A toy turret's tilting head, 0.25 kg loaded, hangs in a two-part fork, of which this is the left half (100,000 a year); in mm from the pivot at mid-plane, x forward, z up, the right half joins at y = 0 with 2.3 screws at (33.4, −29.1) and (−14.5, −31.6). The head has a 7.1 bore inward from y = 37.7 and, for 0.3 N m stops at −8° and +22°, slots 4.3 wide at radius 14 from −5° to 61° and 175° to 241°; its belly sweeps radius 27, and a toothed sector of radius 33 runs just right of mid-plane. Below, a 50 mm neck ends at z = −37.1 with a 14.4 × 24 key at x = 8, whose lugs overhang to y = ±16, 2.25 to 2.3 higher; a 12 × 10 × 24 gear motor lies at (23.6, −28.7), face at y = 1.5, and a 42 mm cover outside has a centre screw and 3 mm pegs at x = ±12.

Splitting the fork at mid-plane lets the head's bearing, the motor and the neck be closed in from the sides without further brackets. This half is an ABS moulding drawn sideways, mostly 2 mm thick: half a tray with a hollow cheek.

The cheek carries a 7 mm trunnion and two curved lugs, each 36° long, which meet the ends of the head's slots after 30° of travel. A 0.3 N m push at 14 mm puts about 11 N on each lug, even if this side takes it all.

The 2 mm floor slides under the neck's lugs with 0.12 mm to spare, as its draft lifts it by 0.13 mm there, and ribs beside the notch stiffen it where the neck bears. A sleeve grips the motor's gearbox by its corners, close to the pinion: it leaves 0.06 mm on each side at its mouth and, narrowing by its 0.6° draft, presses by 0.03 mm at the gearbox's back, 9 mm in. A deck and a ramp cover the tray outside the belly's sweep, and a 3 mm hole on the split drains it.

The part in FreeCAD (millimetres):

```python
"""Cradle left."""

import math
import FreeCAD as App
import Part
from FreeCAD import Vector

WALL = 2.0
DRAFT, RIB_DRAFT, SHUT_DRAFT = 1.0, 0.6, 3.2  # the last is for edges along which steel shuts on steel
SMALL_PILOT = 1.8
YAW_X = -15.5
PIVOT_X = -23.5
DRAIN_D = 3  # the hole on the split that drains the tray
TURRET_MODULE = 0.8
TURRET_PINION = 12
PITCH_TEETH = 81
PITCH_CENTRES = TURRET_MODULE * (TURRET_PINION + PITCH_TEETH) / 2
NECK_KEY = (14.4, 24)
LUG_Y = (7, 16)
PITCH_MESH = -50.6  # direction of the pinion from the pivot
PITCH_MOTOR = (PITCH_CENTRES * math.cos(math.radians(PITCH_MESH)), PITCH_CENTRES * math.sin(math.radians(PITCH_MESH)))
PITCH_MOTOR_Y = 1.5
TRAY_FOOT, TRAY_RIM, TRAY_FRONT, CHEEK_IN, CHEEK_OUT = -37, -21.5, 38, 38, 43
TRAY_BACK = [(-34, -18.5), (-22, TRAY_FOOT)]
CHEEK = [(-29.4, -23), (-32.5, -18.5), (-32.5, -9.5), (-22.5, 3), (-23, 31), (-5, 28.5), (3, 19), (16.5, 0), (16.5, -23)]
CHEEK_BOLTS = [(-12.2, 22), (-23.2, -14.4)]
CRADLE_SCREWS = [(33.4, -29.1, 0), (-14.5, -31.6, 0)]  # x, z and the y at which the two bosses meet; only the right half has their wells
RAMP, DECK_X, DECK_T, DECK_SLOT = [(-27, -28), (-15.5, -23.4)], 18, 1.5, (26.4, 8.2, 0.8)  # a ramp behind the head's belly and a deck before it close the tray
STUD, STUD_H, STUD_PITCH, STUD_ROWS = (4.6, 0.9), 0.3, 7.5, ((-9.5, -27.3), (-7.5, -29.5), (-5.5, -31.7))
DISC_R, BELLY_R = 21, 27
TRUNNION_D, STOP_R, STOP_D, STOP_ANGLES, STOP_SPAN = 7, 14, 4, (35, 215), 36
UP = Vector(0, 0, 1)
LEFT = Vector(0, 1, 0)
RIGHT = Vector(0, -1, 0)


def side(y):
    """Side view (x, z), built toward the right."""
    return App.Placement(Vector(0, y, 0), App.Rotation(Vector(1, 0, 0), 90))


def corners(u0, u1, v0, v1):
    return [(u0, v0), (u1, v0), (u1, v1), (u0, v1)]


def inset(points, by):
    ring = [Vector(*p) for p in points]
    hand = math.copysign(1, sum(a.cross(b).z for a, b in zip(ring, ring[1:] + ring[:1])))
    inward = [Vector(a.y - b.y, b.x - a.x, 0).normalize() * hand for a, b in zip(ring, ring[1:] + ring[:1])]
    return [p + (inward[k - 1] + inward[k]) * (by / (1 + inward[k - 1].dot(inward[k]))) for k, p in enumerate(ring)]


def prism(plane, points, depth, angle=0.0, wall=0.0):
    """A polygon, moved in by wall, extruded from its plane and narrowing by the draft angle."""
    taper = depth * math.tan(math.radians(angle))
    near = [plane.multVec(p) for p in inset(points, wall)]
    far = [plane.multVec(p + Vector(0, 0, depth)) for p in inset(points, wall + taper)]
    rings = [near, far] + [[near[k - 1], near[k], far[k], far[k - 1]] for k in range(len(near))]
    faces = [Part.Face(Part.makePolygon(ring + ring[:1])) for ring in rings]
    return Part.Solid(Part.Shell(faces))


def curved_slot(y, radius, start, end, width, depth, angle):
    """A lug curved round the pivot, built toward the left and narrowing by the draft angle."""
    w0 = width / 2
    w1 = w0 - depth * math.tan(math.radians(angle))

    def section(a, b, c, d):
        ring = [Vector(a, y, 0), Vector(b, y, 0), Vector(c, y + depth, 0), Vector(d, y + depth, 0)]
        return Part.Face(Part.makePolygon(ring + ring[:1]))

    centre = Vector(radius, 0, 0)
    bend = section(radius - w0, radius + w0, radius + w1, radius - w1).revolve(Vector(0, 0, 0), RIGHT, end - start)
    round_end = section(radius, radius + w0, radius + w1, radius)
    first = round_end.revolve(centre, LEFT, 180)
    last = round_end.revolve(centre, RIGHT, 180).rotated(Vector(0, 0, 0), RIGHT, end - start)
    return bend.fuse([first, last]).removeSplitter().rotated(Vector(0, 0, 0), RIGHT, start)


def half_form(profile, width, facets, wall=0.0, angle=DRAFT):
    """The right half of a faceted block, trimmed by facets through three corners each; with wall, the room inside it."""
    form = prism(side(0), profile, width - wall, angle, wall)
    for facet in facets:
        a, b, c = [Vector(x, -w, z) for x, w, z in facet]
        normal = (b - a).cross(c - a)
        normal = normal * math.copysign(1, normal.dot(RIGHT))
        normal.normalize()
        place = App.Placement(a - normal * wall, App.Rotation(Vector(0, 0, 1), normal))
        form = form.cut(Part.makeBox(400, 400, 200, Vector(-200, -200, 0)).transformed(place.toMatrix()))
    return form


def peg(at, toward, d, length, angle=0.0):
    """A round boss or core pin, d across at its start and narrowing by the draft angle."""
    if angle:
        return Part.makeCone(d / 2, d / 2 - length * math.tan(math.radians(angle)), length, Vector(*at), toward)
    return Part.makeCylinder(d / 2, length, Vector(*at), toward)


def pilot(at, toward, d, depth):
    """The cored hole for a thread-forming screw, d across where the screw grips."""
    return peg(at, toward, d + 0.08, depth, RIB_DRAFT)


def block(x0, x1, y0, y1, z0, z1):
    return Part.makeBox(x1 - x0, y1 - y0, z1 - z0, Vector(x0, y0, z0))


def mirrored(shape):
    """The same on the other side of the split."""
    return shape.mirror(Vector(0, 0, 0), Vector(0, 1, 0))


def screw_post(x, z, meet, reach=40):
    """The left half's boss; its tip centres 1.2 deep in the right half's boss."""
    return peg((x, meet - 1.2, z), LEFT, 4.4, reach - meet, -RIB_DRAFT)


def screw_pilot(x, z, meet, depth):
    return pilot((x, meet - 1.3, z), LEFT, SMALL_PILOT, depth)


def tray(wall):
    """The right half of the tray, drawn on above its rim."""
    lower_flank = [(0, CHEEK_OUT, -22.5), (9, CHEEK_OUT, -22.5), (0, 30.5, TRAY_FOOT)]
    lean = math.tan(math.radians(SHUT_DRAFT))
    (x1, z1), (x0, z0) = TRAY_BACK
    back = [(x1, 0, z1), (x0, 0, z0), (x1 + 40 * lean, 40, z1)]
    heel = [(-30.2, CHEEK_IN, -21.3), (-28.4, CHEEK_OUT, -21.3), (-20.3, 31, TRAY_FOOT)]
    face = [(TRAY_FRONT, 15, -22), (TRAY_FRONT, 15, -30), (TRAY_FRONT + 15 * lean, 0, -22)]
    wedge = half_form(corners(-40, 31.5, TRAY_FOOT, -18.5), CHEEK_OUT, [lower_flank, back, heel, [(15, CHEEK_OUT, -22.5), (17, 34, -20), (30.5, 30.5, -36.5)]], wall, RIB_DRAFT)
    nose = half_form(corners(0, TRAY_FRONT + 3, TRAY_FOOT, -18.5), 35, [lower_flank, face, [(TRAY_FRONT, 29, -22), (TRAY_FRONT, 29, -30), (16, 35, -22)]], wall, RIB_DRAFT)
    return wedge.fuse(nose).removeSplitter()


def ramp_z(x):
    (x0, z0), (x1, z1) = RAMP
    return z0 + (z1 - z0) * (x - x0) / (x1 - x0)


def over_tray():
    """The space over the tray's deck, and over its ramp."""
    x0, x1 = -45, RAMP[1][0] + 1
    return [prism(side(1), corners(x0, 50, TRAY_RIM, 45), CHEEK_IN + 1, RIB_DRAFT), prism(side(1), [(x0, ramp_z(x0)), (x1, ramp_z(x1)), (x1, -15), (x0, -15)], 34, RIB_DRAFT)]


def cradle_room():
    """The room in the tray and the hollow of the cheek."""
    hollow = prism(side(1 - CHEEK_IN), inset(CHEEK, 3.2), CHEEK_OUT - WALL - CHEEK_IN + 1, DRAFT)
    behind_disc = peg((0, 1 - CHEEK_IN, 0), RIGHT, 2 * DISC_R - 4.2, CHEEK_OUT - WALL - CHEEK_IN + 1, DRAFT)
    return [tray(WALL).cut(block(-40, -26, -50, -CHEEK_IN, -40, 0)), hollow, behind_disc]


def tray_decks():
    """They reach to the head's belly, and cover the pitch drive and the screws' bosses."""
    x0, x1 = RAMP[0][0] - 3, RAMP[1][0]
    ramp = [(x0, ramp_z(x0) + 0.2), (x1, ramp_z(x1) + 0.2), (x1 + 0.9, ramp_z(x1) + 0.2 - DECK_T), (x0, ramp_z(x0) - 0.1 - DECK_T)]
    deck = prism(side(0), corners(DECK_X, TRAY_FRONT + 3, TRAY_RIM - DECK_T, TRAY_RIM + 1), CHEEK_IN, -RIB_DRAFT)
    return [prism(side(0), ramp, CHEEK_OUT, -RIB_DRAFT).common(tray(1)), deck.common(tray(1))]


def deck_slot(depth):
    """The way of the head's toothed sector through the deck."""
    return prism(side(1), corners(DECK_X - 2, DECK_SLOT[0], TRAY_RIM - 3, TRAY_RIM + 2), depth + 1, DRAFT)


def cradle_half():
    room = tray(1)
    lugs = [curved_slot(1 - CHEEK_OUT, STOP_R, a - STOP_SPAN / 2, a + STOP_SPAN / 2, STOP_D + 0.1, 6.5, RIB_DRAFT) for a in STOP_ANGLES]
    frame = prism(side(-25), [(-26, -23), (14.3, -23), (28.5, -36.3), (-18.8, -36.3)], 25, DRAFT).common(tray(-0.7))
    half = tray(0).fuse(frame).removeSplitter()  # with a frame round its lower panel
    half = half.cut(prism(side(-CHEEK_IN), corners(-60, 60, TRAY_RIM, 0), 10))
    cheek = prism(side(-CHEEK_IN), CHEEK, CHEEK_OUT - CHEEK_IN, 16).common(block(-50, 50, -50, 0, TRAY_RIM - 0.6, 50))
    half = half.fuse(cheek).removeSplitter()
    half = half.fuse(peg((0, -CHEEK_IN, 0), RIGHT, 2 * DISC_R, CHEEK_OUT - CHEEK_IN, DRAFT)).removeSplitter()
    half = half.cut(cradle_room())
    half = half.fuse(tray_decks()).removeSplitter()
    half = half.cut(over_tray())
    bolts = [peg((x, 0.5 - CHEEK_OUT, z), RIGHT, 8, 1.7, 8) for x, z in CHEEK_BOLTS]
    rivets = [peg((x, 0.5 - CHEEK_OUT, z), RIGHT, 3, 1.1) for x, z in ((-22.5, -6.3), (12.8, -19.4))]
    half = half.fuse(bolts + rivets).removeSplitter()
    half = half.cut([cut for x, z in CHEEK_BOLTS for cut in bolt_face(x, -CHEEK_OUT - 0.6, z, 5.8)])
    skin = tray(-1).cut(room)
    half = half.fuse([prism(side(0), corners(TRAY_FRONT - 1, TRAY_FRONT + 3, z, z + 4), 24, DRAFT).common(skin) for z in (-34.5, -28.3)]).removeSplitter()
    half = half.cut(prism(side(-25), [(-22.5, -24.8), (12.5, -24.8), (22, -34.8), (-17, -34.8)], 25, -DRAFT).cut(tray(0.2)))
    studs = [corners(x + k * STUD_PITCH, x + k * STUD_PITCH + STUD[0], z - STUD[1], z) for x, z in STUD_ROWS for k in range(3)]
    stud_form = tray(0.2 - STUD_H)
    half = half.fuse([prism(side(-25), stud, 25).common(stud_form).cut(room) for stud in studs]).removeSplitter()
    # trunnion, stop lugs, the drain, the notch for the neck's key between two floor ribs, and a third rib behind them
    ribs = [prism(side(-LUG_Y[0] - 1), corners(x - 0.7, x + 0.7, TRAY_FOOT + 1, -BELLY_R - 0.8), 28, -RIB_DRAFT).common(room) for x in (YAW_X - PIVOT_X + s * (NECK_KEY[0] / 2 + 1.3) for s in (1, -1))]
    ribs.append(floor_rib(-6, -BELLY_R - 0.8))
    half = half.fuse([peg((0, 1 - CHEEK_OUT, 0), LEFT, TRUNNION_D, 9.5, RIB_DRAFT), *lugs, *ribs]).removeSplitter()
    return half.cut([pilot((0, 11 - CHEEK_OUT, 0), RIGHT, SMALL_PILOT + 0.08, 12), *[peg((x, -CHEEK_OUT - 1, 0), LEFT, 3.1, 4) for x in (-12, 12)], key_notch(), tray_drain()])


def floor_rib(x, top, start=DRAIN_D / 2, thick=1.2):
    """A rib across the right half's floor, where the neck's rim bears; water passes its inner end."""
    return prism(side(-start), corners(x - thick / 2, x + thick / 2, TRAY_FOOT + 1, top), CHEEK_IN - start, -RIB_DRAFT).common(tray(1))


def key_notch():
    x = YAW_X - PIVOT_X
    return prism(side(1), corners(x - NECK_KEY[0] / 2 - 0.8, x + NECK_KEY[0] / 2 + 0.8, TRAY_FOOT - 4, TRAY_FOOT + 4), NECK_KEY[1] / 2 + 1.1, SHUT_DRAFT)


def tray_drain():
    return peg((-19.5, 0, TRAY_FOOT - 3), UP, DRAIN_D, 7)


def bolt_face(x, y, z, d):
    """The two half moons sunk in an imitation slotted bolt head."""
    return peg((x, y, z), RIGHT, d, 3).cut(block(x - d, x + d, y - 4, y + 1, z - 0.55, z + 0.55)).Solids


x, z = PITCH_MOTOR
inside = mirrored(tray(1))
half = mirrored(cradle_half())
post_room = inside.fuse(block(-20, 37, -2, 1, -35, -20))
half = half.fuse([screw_post(*s).common(post_room) for s in CRADLE_SCREWS]).removeSplitter()
half = half.fuse(mirrored(floor_rib(*CRADLE_SCREWS[1][:2], 2, 4))).removeSplitter()  # ties the floor to the rear boss
# the sleeve that grips the N20 by the corners of its gearbox, next to the pinion, and by the tail of its can; its leads come in by a slot
tail = PITCH_MOTOR_Y + 25
sleeve = prism(side(40), corners(x - 7.9, x + 7.9, TRAY_FOOT + 1, z + 6.6), 40 - PITCH_MOTOR_Y, RIB_DRAFT).common(inside)
mouth = App.Placement(Vector(x, PITCH_MOTOR_Y, z), App.Rotation(Vector(1, 0, 0), -90))
can = peg((x, PITCH_MOTOR_Y, z), LEFT, 2 * 6.27, 38, RIB_DRAFT).common(prism(mouth, corners(-6.5, 6.5, -5.27, 5.27), 38, RIB_DRAFT))
pocket = [can, prism(mouth, corners(-6.06, 6.06, -5.06, 5.06), 38, RIB_DRAFT), prism(mouth, corners(-9, 0, -4.1, -0.6), 38, RIB_DRAFT)]
for tool in pocket + [mirrored(key_notch())]:
    sleeve = sleeve.cut(tool)
stop = prism(side(40), corners(x - 0.9, x + 0.9, z - 5.5, z + 2.5), 39.95 - tail, RIB_DRAFT).common(inside)
half = half.fuse([sleeve, stop]).removeSplitter()
boss_x, boss_z, meet = CRADLE_SCREWS[0]  # a web joins the front boss to sleeve and wall
web = prism(side(40), corners(boss_x - 3, boss_x + 3.6, boss_z - 1.6, boss_z + 1.6), 40 - PITCH_MOTOR_Y, RIB_DRAFT).common(inside)
half = half.fuse(web).removeSplitter()
half = half.cut([*[screw_pilot(*s, 20) for s in CRADLE_SCREWS], mirrored(deck_slot(DECK_SLOT[2]))])

result = half.removeSplitter()
Part.show(result)
```
